- Closes the wiring box on a motor's side; an electrician takes it off and puts it back.
- Box: outside 75.5 x 106.5 mm at its mouth, corners 8 mm.
- Seal: a soft gasket 2 mm thick on the box's rim. Along the sides the rim is 2 mm wide, and the gasket's outer edge lies 0.5 mm inside the box's.
- Four M4 screws on a 62 x 93 mm rectangle, each in a 7 mm stop that stands 1.4 mm above the rim. The lid must rest on these stops.
- A warning label of 40 x 33.5 mm is stuck on the outside, 8.5 mm above the centre.
- Splashes and drips from above must not run onto the gasket.
- The wires behind are folded tight, so nothing may reach into the box.
- Number needed: 3,000 a year.

A flat plate would seal at its screws and bow between them, 93 mm apart. A shallow pan is stiffer and also sheds water. I draw it from 1.2 mm DC01, then trim and pierce it.

Its lip is 5 mm deep. With the lid on its stops, 1.4 mm above the rim, the lip still covers 3.6 mm of the box's side, so a drip falls past the gasket. Inside, the pan is 0.6 mm larger than the box all round, which lets a painted lid drop on without being forced.

Along the sides the rim backs only 1.5 mm of the gasket's width, and the pan's inner bend, of 2.4 mm radius, lies over 1.3 mm of that. So the gasket is pressed from 2 to 1.4 mm at the rim's inner edge, and to about 1.0 mm at its own outer edge; it is soft enough for both. The stops set that squeeze, however hard the screws are turned. The four holes are 4.8 mm, for M4 with some play. Nothing stands inward, and the middle is plain for the label. The lid is painted against rust.

The part in CadQuery (millimetres):

```python
"""Box lid. A shallow pressing; z = 0 lies on the gasket."""

import cadquery as cq

M4_CLEAR = 4.8
BOX_WIDTH = 75.5
BOX_HEIGHT = 106.5
BOX_CORNER = 8
LID_SHEET = 1.2
LID_LIP = 5
LID_SCREWS_ALONG = 62
LID_SCREWS_UP = 93
LID_SCREW_SPOTS = [(a * LID_SCREWS_ALONG / 2, b * LID_SCREWS_UP / 2) for a in (-1, 1) for b in (-1, 1)]
LID_PLAY = 0.6


def lid_pan(skin, deep):
    """The room inside the lid, down to that depth, grown by skin."""
    grow = LID_PLAY + skin
    return (
        cq.Workplane("XY")
        .workplane(offset=-deep)
        .rect(BOX_WIDTH + 2 * grow, BOX_HEIGHT + 2 * grow)
        .extrude(deep + skin)
        .edges("|Z")
        .fillet(BOX_CORNER + grow)
        .faces(">Z")
        .edges()
        .fillet(2 * LID_SHEET + skin)
    )


lid = (
    lid_pan(LID_SHEET, LID_LIP)
    .cut(lid_pan(0, LID_LIP))
    .faces(">Z")
    .workplane(origin=(0, 0, 0))
    .pushPoints(LID_SCREW_SPOTS)
    .hole(M4_CLEAR)
)

result = lid
```
